- Job: the fixed abutment for the balance spring inside a camera arm's hollow link.
- Datum: middle of the link's floor. The room inside is 44 mm wide and 59 mm high; its height varies by 0.5 mm either way between extrusions. The link's walls are 3 mm thick.
- Spring: axis 31 mm above the floor, 34 mm outside, 22 mm inside. It pushes along the link with up to 1.84 kN.
- A round guide of 21.4 mm inside the spring slides to and fro through the seat, and must be steadied by it.
- Levelling bars pass on both sides, 17.5 mm from the middle, at changing heights.
- In assembly the link slides over the seat with its pivot bushes already pressed in. Their flanges stand 34.2 mm apart, from 9.5 to 28.5 mm above the floor.
- A cable duct, 13 mm wide and 7.5 mm high, lies along the middle of the floor.
- Greased, closed in, never cleaned.
- 200 a year.

The spring asks for a solid block, and its neighbours leave little room for one. The seat is milled from 6061 plate, 20 mm thick along the link, which gives the sliding guide a proper bearing length.

It is 33.6 mm wide and so passes between the levelling bars with 0.7 mm on each side, and between the bushes' flanges with 0.3 mm. It is 57.8 mm high, 1.2 mm less than the room: a chosen shim of about 1 mm fills the gap and takes up the extrusion's tolerance.

The bore is 21.7 mm, 0.3 mm over the guide. A notch of 15 × 10.5 mm in the lower edge clears the duct, and leaves 9.5 mm of metal under the bore.

Four M4 screws through the link's top and bottom walls hold the seat, in threads 11 mm deep. At 1.84 kN each carries 460 N in shear, about 59 MPa on its core.

The model, in build123d:

```python
"""Spring seat."""

import math
from functools import cache
from build123d import *

LINK_H = 65
LINK_WALL = 3
EAR_R = 22
FORK_GAP = 14
FORK_T = 10
SEAT_SHIM = 1
FORK_Y = FORK_GAP / 2 + FORK_T
SPRING_V = 12
GUIDE_D = 21.4
GUIDE_PLAY = 0.3
SEAT_L = 20
SEAT_SCREW_Y = 11.5
DUCT = (13, 7.5, 0.7)
PITCH = {2: 0.4, 3: 0.5, 4: 0.7, 5: 0.8, 6: 1, 8: 1.25, 10: 1.5, 12: 1.75, 16: 2}
NEAR = (0, -1, 0)
FAR = (0, 1, 0)
ON_TOP, UNDER = (Align.CENTER, Align.CENTER, Align.MIN), (Align.CENTER, Align.CENTER, Align.MAX)
SIDES = (-1, 1)


def sin(degrees):
    return math.sin(math.radians(degrees))


def tan(degrees):
    return math.tan(math.radians(degrees))


def facing(point, way, across=None):
    """A place whose z points the given way: out of a hole, or from a screw's shank to its head."""
    return Plane(origin=point, z_dir=way, x_dir=across).location


def belt(circles):
    """The outline that wraps anticlockwise round circles (x, y, r): r > 0 a boss, r < 0 a fillet, 0 a corner."""
    spans = []
    for (ax, ay, ar), (bx, by, br) in zip(circles, circles[1:] + circles[:1]):
        way = math.atan2(by - ay, bx - ax) + math.asin((ar - br) / math.hypot(bx - ax, by - ay))
        out = Vector(math.sin(way), -math.cos(way))
        spans.append((Vector(ax, ay) + out * ar, Vector(bx, by) + out * br))
    with BuildSketch() as outline:
        with BuildLine():
            for (start, end), (onward, _) in zip(spans, spans[1:] + spans[:1]):
                Line(start, end)
                if (onward - end).length > 1e-6:
                    TangentArc(end, onward, tangent=end - start)
        make_face()
    return outline.sketch


def rounded(points):
    """An anticlockwise polygon (x, y, r) with each corner rounded by its own radius."""
    circles = []
    for before, (x, y, r), after in zip(points[-1:] + points, points, points[1:] + points[:1]):
        here = Vector(x, y)
        back, onward = (Vector(*before[:2]) - here).normalized(), (Vector(*after[:2]) - here).normalized()
        centre = here + (back + onward).normalized() * (r / sin(back.get_angle(onward) / 2))
        circles.append((centre.X, centre.Y, math.copysign(r, onward.cross(back).Z)))
    return belt(circles)


def drill(diameter, depth):
    """A plain hole at each current location."""
    Cylinder(diameter / 2, depth, align=UNDER, mode=Mode.SUBTRACT)


def blind(diameter, depth):
    """A hole that ends in the drill's point, at each current location."""
    drill(diameter, depth)
    with Locations(Pos(0, 0, -depth) * Rot(180, 0, 0)):
        Cone(diameter / 2, 0, diameter / 2 / tan(59), align=ON_TOP, mode=Mode.SUBTRACT)


def tap(size, depth):
    """A blind tapped hole at each current location; the tap drill goes three pitches deeper."""
    drill(size, depth)
    blind(size - PITCH[size], depth + 3 * PITCH[size])


LINK_V = (-EAR_R, LINK_H - EAR_R)
ROOM_V = (LINK_V[0] + LINK_WALL, LINK_V[1] - LINK_WALL)
SEAT_W = 2 * FORK_Y - 0.4
SEAT_V = (ROOM_V[0] + 0.1, ROOM_V[1] - 0.1 - SEAT_SHIM)


@cache
def make_spring_seat():
    """x across the link, y toward its top, z along it toward the spring; y = 0 lies 19 mm above the link's floor, level with its pivots.
    The spring's guide slides in its bore, and the cable duct passes through its notch."""
    x, (low, high) = SEAT_W / 2, SEAT_V
    with BuildPart() as seat:
        with BuildSketch():
            add(rounded([(-x, low, 1), (x, low, 1), (x, high, 1), (-x, high, 1)]))
            with Locations((0, low)):
                RectangleRounded(DUCT[0] + 2, 2 * (DUCT[1] + 3), 4.5, mode=Mode.SUBTRACT)
            with Locations((0, SPRING_V)):
                Circle((GUIDE_D + GUIDE_PLAY) / 2, mode=Mode.SUBTRACT)
        extrude(amount=SEAT_L)
        with Locations(*[facing((side * SEAT_SCREW_Y, v, SEAT_L / 2), way) for v, way in ((low, NEAR), (high, FAR)) for side in SIDES]):
            tap(4, 11)
    return seat.part


result = make_spring_seat()
```
